A capacitor, 27 mm in diameter, 38 long and 28 g, has to ride above and between two fuel cell stacks on a walking robot. Design its support.

Datum: midway between the stacks' two parallel bolt axes, 46 mm apart, on the upper end plates' common outer face. Up is towards the robot's back, as when it crawls; when it walks, the bolts stand upright and the capacitor's weight acts along them, towards the stacks. The plates offer M2 threads 9.5 mm to either side and 5 mm below the axes. The capacitor lies parallel to the bolts, 25.5 mm above them at mid-width, from 2 mm behind the face to 36 mm in front. It is held by a cable tie and must come off without tools.

Hexagon nuts on the bolts, 16.2 mm over the corners, stand out of the face on both sides. A gas fitting crosses between them, 15 to 24 mm out and up to 5 mm above the axes. Its 4 mm tube runs on and turns up beside the capacitor, 17.5 to 21.5 mm out and 14.5 mm from mid-width at the nearest. An adhesive lead clip, 12 mm high and 6 wide, needs a flat place above the screws.

The robot stumbles now and then; count on ten times the capacitor's weight. Ten a year.

Screws in one plane and a seat square to it make an angle, bent once from 1.2 mm 5052-H32. It is laser cut, tumbled and anodised.

The width is 27 mm. That matches the capacitor, so the tie runs straight down its sides and round the shelf, and it leaves 1.4 mm to the nuts' corners on either side. The rising gas tube is nearer, 1 mm from the seat's edge, so the tumbling must leave no burr there. The upright leg has two 2.2 mm holes and rises to 12 mm above the bolt axes, where the capacitor's underside lies. Between screws and bend there is flat room for the lead clip.

The seat reaches 22.4 mm out from the plates. This passes the capacitor's middle, 17 mm out, so it can't tip off when the robot crawls, and the crossing gas fitting keeps about 6 mm of air below it. In a stumble that loads the seat squarely, the bend sees 2.7 N x 17 mm on 27 x 1.2² / 6 = 6.5 mm³, or 7 MPa. A jolt along the bolts, away from the stacks, is worse: the leg sees 2.7 N x 30.5 mm at the screws, where the holes leave 22.6 x 1.2² / 6 = 5.4 mm³, or 15 MPa. The sheet yields at about 190. Along the bolts only the tie's grip holds the capacitor. At a friction of 0.2 on the seat alone, that takes 2.7 / 0.2 = 14 N of pressure, or 7 N in each run of the tie, so it must be drawn tight by hand. The seat's free corners are rounded to 3 mm.

CAD program (CadQuery, mm):

```python
"""Capacitor shelf. Screwed to the stacks' upper end plates; the capacitor is tied onto it.

The origin lies on the robot's hip axis; the brief's datum is at x 48, y 0, z 46.7. x runs out of the end plates' face, z up as in the brief."""

import cadquery as cq

SHEET, BACK_T = 1.2, 2
BEND_R = SHEET  # every inside radius is one thickness
M2_CLEAR = 2.2
SQUARE = 8
ROWS = (10, 10 + SQUARE, 10 + 2 * SQUARE)  # screw rows of the robot's limbs, from which its frames are spaced
HIGH_SEAT = ROWS[1] + SQUARE / 2
FRONT_Z = -HIGH_SEAT  # inner face of the front frame
FRAME_GAP = 35
BACK_GAP = 10
REAR_Z = FRONT_Z + FRAME_GAP
BACK_Z = REAR_Z + SHEET + BACK_GAP
DECK_Z = BACK_Z + BACK_T
CELLS = 12
STACK_X = 10
STACK_Y = 23
STACK_RISE = 19
PLATE_T = 4
PAD_T = 1.5
PLATE_FACE_HOLE = (13.5, -5)
SEPARATOR_T = 0.2
FOIL = 0.5
CATHODE_T, MEMBRANE_T, ANODE_T, INSULATOR_T = 1.4, 0.1, 0.6, 0.8  # the layers are rigid carbon paper, 80% pores, to 0.03
CELL_T = CATHODE_T + MEMBRANE_T + ANODE_T
FIRST_CELL = PLATE_T + INSULATOR_T + FOIL
STACK_L = 2 * FIRST_CELL + CELLS * CELL_T + (CELLS - 1) * SEPARATOR_T
CAPACITOR_D = 27
SHELF_W, SHELF_L = CAPACITOR_D, 20
SHELF_Z = DECK_Z + 32.5
SETBACK = BEND_R + SHEET  # from the outside of a square corner to where its bend starts

STACK_Z = DECK_Z + PAD_T + STACK_RISE
SHELF_HOLES = [(side * (STACK_Y - PLATE_FACE_HOLE[0]), STACK_Z + PLATE_FACE_HOLE[1]) for side in (1, -1)]

foot = SHELF_HOLES[0][1] - 4
base = STACK_X + STACK_L
height = SHELF_Z - SETBACK - foot

# leg, bend and seat in one side profile
shelf = (
    cq.Workplane("XZ")
    .moveTo(base, foot)
    .vLine(height)
    .tangentArcPoint((SETBACK, SETBACK))
    .hLine(SHELF_L)
    .vLine(-SHEET)
    .hLine(-SHELF_L)
    .tangentArcPoint((-BEND_R, -BEND_R))
    .lineTo(base + SHEET, foot)
    .close()
    .extrude(SHELF_W / 2, both=True)
)

# rounded corners at the foot and at the seat's free end
shelf = shelf.edges("|X and <Z").fillet(2)
shelf = shelf.edges("|Z and >X").fillet(3)

# screw holes
holes = (
    cq.Workplane("YZ", origin=(base, 0, 0))
    .pushPoints(SHELF_HOLES)
    .circle(M2_CLEAR / 2)
    .extrude(SHEET)
)

result = shelf.cut(holes)
```
